Two copper contact heads have to be pressed onto a fuse blade with at least 60 N, for years and in the warmth of 160 A. Heights run from the face the contact stands on, distances from its screw axis. At 26 mm height the heads' outer faces are 8.1 mm apart, and each has a 2.5 mm hole, 8 mm from the axis on the fuse side. The blade moves each head out by about 0.45 mm. The contact's legs begin 7 mm from the axis and a guard wall 10.8 mm from it, so the part must lie between them; below 18 mm height that gap is free. Plastic ribs 5 mm high stand 11.15 mm each side of the middle, and walls at 15 mm. It is pushed on from the fuse side. 360,000 a year.

The gap is narrow but tall, which suits a flat spring cut from strip: an omega, blanked from 1.5 mm hard 301 stainless and tumbled, with no bending or later hardening.

Its ring has an outside radius of 11.5 mm and passes under the heads, 6 mm above the contact's face, so it clears the ribs. The inner circle is set 0.4 mm higher, which makes the band 2.8 mm deep at the bottom, where it bends most. The ends stand 8.14 mm apart as seated, and their round nibs snap into the heads' holes.

The blank is cut 0.18 mm closer at each end, so it already presses before the blade adds its 0.45 mm. I estimate 73 N then, still to be measured. At the bottom of the ring that gives 73 x 18.6 / 1.96 = 690 MPa, which hard 301 strip bears elastically.

The model, in build123d:

```python
"""Jaw spring. Flat omega spring; it is pushed over the edges of the jaw's heads, and its nibs snap into them.

Drawn as seated, with closer = 0; the blank is cut with closer = 0.18.
It lies flat: heights run along Y from the face the contact stands on, and the thickness along Z,
toward the fuse, from 7.25 off the contact's screw axis.
"""

from build123d import *

JAW_GAP = 4.9
JAW_T = 1.5
SPRING_T, SPRING_R, SPRING_Z = 1.5, 11.5, 17.5
NIB_Z = 26
CUT = Mode.SUBTRACT


def span(u0, u1, v0, v1, mode=Mode.ADD):
    with Locations(((u0 + u1) / 2, (v0 + v1) / 2)):
        Rectangle(abs(u1 - u0), abs(v1 - v0), mode=mode)


closer = 0

tip = JAW_GAP / 2 + JAW_T + 0.12 - closer
with BuildPart() as spring:
    with BuildSketch():
        with Locations((0, SPRING_Z)):
            Circle(SPRING_R)
        with Locations((0, SPRING_Z + 0.4)):
            Circle(SPRING_R - 2.4, mode=CUT)
        span(-tip - 3, tip + 3, NIB_Z - 2.5, NIB_Z + 2.5)
        span(-tip, tip, SPRING_Z, 40, CUT)
        with Locations((-tip - 0.3, NIB_Z), (tip + 0.3, NIB_Z)):
            Circle(0.8)
    extrude(amount=SPRING_T)

result = spring.part
```
